Design the rear body cover of a hospital robot, 400 a year. It comes off whenever fuses, fans or lamp ballasts are serviced.

Origin: the floor under the drive axle; x right, y forward, z up.

- Front cover: its sides are 275 out at z 210 and lean in by 4°; continue them. Seen from the side its edge rises from y 58, z 210 to y 168, z 478, turns with a 32 radius, then climbs rearward at 10°.
- Below z 210 a scanner needs a free view. Its body stands round x 222, y −362, with a radius of 51, up to z 317.
- Two M5 nuts sit behind the rear wall at x ±174, z 364.
- Pegs in blocks bonded inside its sides plug forward into the front cover at x ±249, z 362, and hold its front ends.
- The lamp tower's frame stands at y −65 to 101, up to z 590.
- Radars at x 244 and −228 and at y −382, z 352 to 412, look out through the cover.

Expect disinfectant, UV-C light from the lamps and knocks from beds.

Radar must pass through the wall, which rules out metal. ASA stands disinfectant and knocks, but the lamps' UV-C will yellow the roof and in time make its surface brittle, so look there for cracks at each service and replace a cracked cover. At 400 a year one vacuum-forming tool costs far less than an injection mould of this size. The wall is 3 mm, with 4° of draft to leave the tool and rounded edges so that the sheet thins less at corners.

The sides are 275 out at the foot, flush with the front cover, and stay 1.5 mm behind its edge where that rises, 0.9 at the closest point of its turn, and 2 below it where it climbs. The roof is flat at 555 and then falls forward under that edge. A round-ended opening, 228 in radius, is cut out of it, as the roof would otherwise run through the tower's frame.

At the rear right a swelling reaches x 291 and y −427, up to z 336. Without it the scanner's body, which reaches x 273, would meet the wall. Two 5.5 mm holes take the screws. Once these are out, the cover comes 60 mm straight back to free its pegs from the front cover, then 9 to 10 mm to the right, and only then slides off rearward. Ahead of the swelling the inside of its right side is only 264.5 out at z 317, so pulled straight back it would catch on the scanner's body at x 273.

The model, in build123d:

```python
"""Rear cover. The hood is the front cover, and the deck is this cover's roof."""

from math import cos, hypot, radians, sin, tan
from build123d import *

WALL = 3
DRAFT, BLEND = 4, 5
SLOPE = 10  # of the hood's edge (the seam) and of the deck under it
COVER_FOOT = 210
SKIRT_HALF_REAR = 327
COVER_HALF, COVER_REAR, COVER_TOP, COVER_CORNER, COVER_BEVEL, EAVES_EDGE, COVER_EDGE = 275, -413, 555, 42, 15, 14, 10
SWELL_X = 294
SWELL_REAR = -429
SWELL_TOP = 336
SWELL_CORNER = 58
SWELL_EDGE = 12
SWELL_FADE_SIDE = -30
SWELL_FADE_REAR = -170
SEAM_Z, SEAM_FOOT_Y, SEAM_KNEE_Y, SEAM_R, SEAM_GAP = 508, 58, 168, 32, 1.5
HOOD_REAR_Y, HOOD_FRONT_Y = -20, 194  # centres of the opening's round ends
BEVEL_ANGLE = 30
OPENING_R = 228  # in the rear cover, under the hood
COVER_SCREW_X, COVER_SCREW_Z = 174, 364


def tand(angle):
    return tan(radians(angle))


def polar(r, angle):
    return r * cos(radians(angle)), r * sin(radians(angle))


def sloped(z, y=0):
    """The plane through (0, y, z) that falls forward by SLOPE."""
    return Plane((0, y, z), x_dir=(1, 0, 0), z_dir=(0, *polar(1, 90 - SLOPE)))


def outline(corners):
    """A face through corners (x, y) or (x, y, radius)."""
    with BuildSketch() as s:
        area = sum(a[0] * b[1] - a[1] * b[0] for a, b in zip(corners, corners[1:] + corners[:1]))
        Polygon(*[c[:2] for c in corners[::1 if area > 0 else -1]], align=None)
        for c in corners:
            if len(c) > 2 and c[2]:
                fillet(s.vertices().sort_by_distance((*c[:2], 0))[0], c[2])
    return s.sketch


def stadium(rear, front, r):
    with BuildSketch() as s:
        with Locations((0, (rear + front) / 2)):
            SlotCenterToCenter(front - rear, 2 * r, rotation=90)
    return s.sketch


def mound(corners, foot, top, draft, edge, inset, below):
    """A drafted block with a round top edge. inset shrinks it on all faces but its foot; below carries it on under its foot."""
    with BuildPart() as p:
        with BuildSketch(Plane.XY.offset(foot - below)):
            add(outline(corners))
            if inset or below:
                offset(amount=below * tand(draft) - inset / cos(radians(draft)))
        extrude(amount=top - inset - foot + below, taper=draft)
        if edge:
            fillet(p.faces().sort_by(Axis.Z)[-1].edges(), edge - inset)
    return p.part


def creases(part, above):
    """The sharp edges of a part that reach above a height."""
    sides = {}
    for face in part.faces():
        for edge in face.edges():
            sides.setdefault(edge, []).append(face)
    return [e for e, f in sides.items() if len(f) == 2 and e.bounding_box().max.Z > above
            and f[0].normal_at(e @ 0.5).get_angle(f[1].normal_at(e @ 0.5)) > 5]


SEAM = sloped(SEAM_Z)
COVER_SCREW_PLACES = [Pos(s * COVER_SCREW_X, COVER_REAR + (COVER_SCREW_Z - COVER_FOOT) * tand(DRAFT), COVER_SCREW_Z) * Rot(90 - DRAFT, 0, 0) for s in (-1, 1)]
SEAM_KNEE = (SEAM_KNEE_Y, SEAM_Z - SEAM_KNEE_Y * tand(SLOPE))
SEAM_LEAN = (SEAM_KNEE_Y - SEAM_FOOT_Y) / (SEAM_KNEE[1] - COVER_FOOT)
BEHIND_SEAM = [(SEAM_FOOT_Y - 40 * SEAM_LEAN, COVER_FOOT - 40), (*SEAM_KNEE, SEAM_R), (-500, SEAM_Z + 500 * tand(SLOPE)), (-500, COVER_FOOT - 40)]


def rear_cover_form(inset=0, below=0):
    nose, flush = SEAM_KNEE_Y + 60, COVER_HALF - 1
    eaves = COVER_TOP - COVER_BEVEL
    plan = lambda less: [(s * (COVER_HALF - less), y, COVER_CORNER) for s, y in ((-1, COVER_REAR + less), (1, COVER_REAR + less), (1, nose - less), (-1, nose - less))]
    swell = [(SWELL_FADE_REAR - 40, COVER_REAR + 3, 30), (SWELL_X, SWELL_REAR, SWELL_CORNER), (flush - 2, SWELL_FADE_SIDE + 40, 30), (SWELL_FADE_REAR - 40, SWELL_FADE_SIDE + 40, 30)]
    with BuildPart() as p:
        add(mound(plan(0), COVER_FOOT, COVER_TOP, DRAFT, 0, inset, below))
        # The bevel round the deck runs out where that falls toward the seam
        add(mound(plan((eaves - COVER_FOOT) * tand(DRAFT)), eaves, COVER_TOP + 1, 90 - BEVEL_ANGLE, 0, inset, eaves), mode=Mode.INTERSECT)
        fillet([edge for edge in creases(p.part, SWELL_TOP) if edge.center().Z < eaves + 1], EAVES_EDGE - inset)
        split(bisect_by=SEAM.offset(-SEAM_GAP - 0.5 - inset), keep=Keep.BOTTOM)
        fillet(p.edges().group_by(Axis.Z)[-1].sort_by(Axis.Y)[-1], 300 - inset)
        fillet(creases(p.part, SWELL_TOP), COVER_EDGE - inset)
        add(mound(swell, COVER_FOOT, SWELL_TOP, DRAFT, SWELL_EDGE, inset, below))
        fillet(creases(p.part, COVER_FOOT + 1), BLEND + inset)
    return p.part


def cover_side():
    """The rear cover seen from the side, one gap behind the hood's edge."""
    tip = outline(BEHIND_SEAM).bounding_box().max.X - SEAM_GAP
    foot = SEAM_FOOT_Y - SEAM_GAP * hypot(1, SEAM_LEAN)
    top = lambda y: SEAM_Z - SEAM_GAP / cos(radians(SLOPE)) - y * tand(SLOPE)
    return [(foot - 40 * SEAM_LEAN, COVER_FOOT - 40), (tip, COVER_FOOT + (tip - foot) / SEAM_LEAN), (tip, top(tip), SEAM_R - SEAM_GAP), (-500, top(-500)), (-500, COVER_FOOT - 40)]


def cover_opening():
    """The deck is cut away under the hood; toward the knee only a ledge about 25 wide stays along each side wall."""
    with BuildSketch() as s:
        add(stadium(HOOD_REAR_Y, HOOD_FRONT_Y, OPENING_R))
    return s.sketch


with BuildPart() as p:
    add(rear_cover_form())
    add(rear_cover_form(WALL, 1), mode=Mode.SUBTRACT)
    extrude(Plane.YZ * outline(cover_side()), SKIRT_HALF_REAR, both=True, mode=Mode.INTERSECT)
    extrude(Plane.XY.offset(SWELL_TOP) * cover_opening(), COVER_TOP, mode=Mode.SUBTRACT)
    with Locations(*COVER_SCREW_PLACES):
        Hole(2.75, 2 * WALL)

result = p.part
```
